- Sits round an M5 screw that clamps a channel-shaped hinge against a thin sheet wall, and stops the screw from bending the channel.
- The channel is open toward the wall. It is 22 mm deep outside, in 1.5 mm sheet, and its edges bear on the wall.
- The narrowest channel is 18.8 mm wide inside.
- The screw's clearance hole in channel and wall is 5.5 mm.
- Clamping force: about 2.5 kN.
- The buyer slips it in by hand during assembly.
- Outdoors, behind a warm firebox.
- Eight per grill: 160,000 a year.

Tightening the screw would pull the back of the channel inward, spread its sides and leave the joint loose. A tube between back and wall takes the clamping force instead.

Its length must equal the inside depth, 22 − 1.5 = 20.5 mm, so that the channel's edges and the tube bear on the wall together.

I choose 8 mm tube with a 1.2 mm wall. The 5.6 mm bore slides over the screw and keeps the tube centred on it, so the end always surrounds the 5.5 mm hole. The section is 25.6 mm², and 2.5 kN gives about 98 MPa, safe for S235.

At this number the piece should need only one cut: it is sawn from stock tube, tumbled to take off the burrs, and zinc plated against rain.

The model, in CadQuery:

```python
"""Hinge spacer. Inside the channel, round each screw"""

import cadquery as cq

X = 230
HINGE_X = -241
HINGE_T = 1.5
HINGE_HALF = -X - HINGE_X
SPACER_D, SPACER_WALL, SPACER_L = 8, 1.2, 2 * HINGE_HALF - HINGE_T

d = SPACER_D
length = SPACER_L
bore = SPACER_D - 2 * SPACER_WALL

result = (
    cq.Workplane("XY")
    .circle(d / 2)
    .circle(bore / 2)
    .extrude(length / 2, both=True)
)
```
